A ring board joins a robot joint's winding and sensors to two cable connectors. Radii are from the axis; angles are anticlockwise, seen from the front.
- It surrounds a 66 mm hub, with a 3 mm notch at 165° whose round end is centred at radius 32.5.
- Three spacers with 4.2 mm necks: radius 37.5, at 60, 180 and 300°.
- Power plug at 43.5°: three 1.8 mm pins, 3.5 apart, at radius 36; two 0.9 mm anchors, 13 apart, at 46.
- Surface-mounted signal socket at 76.5°: 17 wide, mouth at radius 47.6.
- Hall sensors at 125, 165 and 205°, radius 39.7: three 0.45 mm legs, 1.27 apart. Their holders' 1.2 mm pegs are 5.8 apart at 39.1.
- Thermistor at 140°, radius 38.7: two such legs.
- Surface-mounted encoder chip on the rear face at 100°, radius 41: 3 mm square, 0.9 thick.
- Winding leads, 1.2 mm: radius 38.4, at -10, 10 and 30°.
- A 90 mm rotor spins 3.3 mm behind the spacers' seats.
- 15 A peak; 600 a year.

The rotor leaves 3.3 mm, so a 1.6 mm FR4 board keeps 1.7 mm clear of it, and the 0.9 mm encoder chip on its rear face 0.8 mm. The board is etched in four layers, which lets the phase currents run as broad copper areas, and is then routed to shape.

The bore is 66.2 mm, so the hub centres the ring. A tongue 2.8 mm wide enters the hub's notch and sets the angle, which matters because the Hall sensors time the motor. Small round reliefs at its root let the router clear the corners, so the board sits down fully.

A plain 90 mm ring is too small for the connectors. The plug's anchors lie 46.5 mm from the axis and the socket's mouth at 47.6 mm. A tab from 31 to 111° therefore reaches 49 mm.

Holes are 1.9 mm for the plug's pins, 0.75 mm for sensor legs, 1.7 mm for winding leads and 4.4 mm for the spacers. A 1 mm test hole sits at the tab's end.

The model, in FreeCAD:

```python
"""Sensor board."""

import math
import FreeCAD as App
import Part
from FreeCAD import Vector

BODY_D = 90
BOARD_SCREW_R, BOARD_SCREWS, BOARD_SCREW_ANGLE = 37.5, 3, 60
PLUG_ANGLE = 43.5
COLLAR_D = 66
BOARD_T = 1.6
HUB_FLANGE_D = COLLAR_D
NOTCH_W, NOTCH_R, NOTCH_ANGLE = 3, 32.5, 165  # for the board's tongue: width, centre of the round end
BOARD_PLAY, ROUTER_R = 0.2, 0.6  # round the hub and beside the tongue; the reliefs at the tongue's root
BOARD_BORE = HUB_FLANGE_D + BOARD_PLAY
TAB_R, TAB_FROM, TAB_TO, TAB_CORNER = 49, 31, 111, 1
TEST_HOLE = (47.3, 108.5, 1)  # radius, angle, diameter
SPACER_HOLE = 4.4
PLUG_R = 36
PLUG_PITCH = 3.5
PLUG_HOLE = 1.9
EAR_AT = 10
EAR_SPAN = 13
EAR_HOLE = 1
HALL_R = 39.7
HALL_PITCH = 1.27
HALL_HOLE = 0.75
HALL_ANGLES = {"U": 125, "V": 205, "W": 165}  # in step with the line voltages U-V, V-W and W-U
LEAD_R = 38.4
LEAD_HOLE = 1.7
LEAD_ANGLES = {"W": 30, "V": 10, "U": -10}
THERMISTOR_R = 38.7
THERMISTOR_ANGLE = 140
HOLDER_BACK = -1.8
HOLDER_D = 2.4
HOLDER_PLAY = 0.2
PEG_X = HOLDER_BACK + HOLDER_D / 2
PEG_SPAN = 5.8
PEG_D = 1.2

Z = Vector(0, 0, 1)
CUT_Z, CUT_H = -1, BOARD_T + 2  # cutters stand out 1 mm on both sides


def polar(radius, angle):
    return Vector(radius * math.cos(math.radians(angle)), radius * math.sin(math.radians(angle)), 0)


def drills(radius, angle, diameter, pitch=0, count=1):
    """Cutters for a row of holes, square to the radius at the angle."""
    turn = App.Rotation(Z, angle)
    row = [(i - (count - 1) / 2) * pitch for i in range(count)]
    return [Part.makeCylinder(diameter / 2, CUT_H, turn.multVec(Vector(radius, y, CUT_Z))) for y in row]


def board_blank():
    """A disc with a tab for the two connectors."""
    tab_mid = (TAB_FROM + TAB_TO) / 2
    tab = Part.Arc(polar(TAB_R, TAB_FROM), polar(TAB_R, tab_mid), polar(TAB_R, TAB_TO))
    rim = Part.Arc(polar(BODY_D / 2, TAB_TO), polar(BODY_D / 2, tab_mid + 180), polar(BODY_D / 2, TAB_FROM))
    outline = Part.Wire([
        tab.toShape(),
        Part.makeLine(polar(TAB_R, TAB_TO), polar(BODY_D / 2, TAB_TO)),
        rim.toShape(),
        Part.makeLine(polar(BODY_D / 2, TAB_FROM), polar(TAB_R, TAB_FROM)),
    ])
    blank = Part.Face(outline).extrude(Vector(0, 0, BOARD_T))
    corners = [e for e in blank.Edges if e.BoundBox.ZLength > BOARD_T / 2]
    return blank.makeFillet(TAB_CORNER, corners)


def hub_opening():
    """The bore for the hub, less a tongue that clocks the board on it."""
    tongue_w = NOTCH_W - BOARD_PLAY
    r = tongue_w / 2
    a = Vector(NOTCH_R + NOTCH_W, -r, CUT_Z)
    b = Vector(NOTCH_R, -r, CUT_Z)
    tip = Vector(NOTCH_R - r, 0, CUT_Z)
    c = Vector(NOTCH_R, r, CUT_Z)
    d = Vector(NOTCH_R + NOTCH_W, r, CUT_Z)
    outline = Part.Wire([
        Part.makeLine(a, b),
        Part.Arc(b, tip, c).toShape(),
        Part.makeLine(c, d),
        Part.makeLine(d, a),
    ])
    tongue = Part.Face(outline).extrude(Vector(0, 0, CUT_H))
    bore = Part.makeCylinder(BOARD_BORE / 2, CUT_H, Vector(0, 0, CUT_Z))
    return bore.cut(tongue).rotated(Vector(0, 0, 0), Z, NOTCH_ANGLE)


board = board_blank().cut(hub_opening())

holes = drills(BOARD_BORE / 2, NOTCH_ANGLE, 2 * ROUTER_R, NOTCH_W - BOARD_PLAY + ROUTER_R, 2)
for i in range(BOARD_SCREWS):
    holes += drills(BOARD_SCREW_R, BOARD_SCREW_ANGLE + i * 360 / BOARD_SCREWS, SPACER_HOLE)
holes += drills(PLUG_R, PLUG_ANGLE, PLUG_HOLE, PLUG_PITCH, 3)
holes += drills(PLUG_R + EAR_AT, PLUG_ANGLE, EAR_HOLE, EAR_SPAN, 2)
for angle in HALL_ANGLES.values():
    holes += drills(HALL_R, angle, HALL_HOLE, HALL_PITCH, 3)
    holes += drills(HALL_R + PEG_X, angle, PEG_D + HOLDER_PLAY, PEG_SPAN, 2)
holes += drills(THERMISTOR_R, THERMISTOR_ANGLE, HALL_HOLE, HALL_PITCH, 2)
for angle in LEAD_ANGLES.values():
    holes += drills(LEAD_R, angle, LEAD_HOLE)
holes += drills(*TEST_HOLE)

result = board.cut(holes).removeSplitter()
Part.show(result)
```
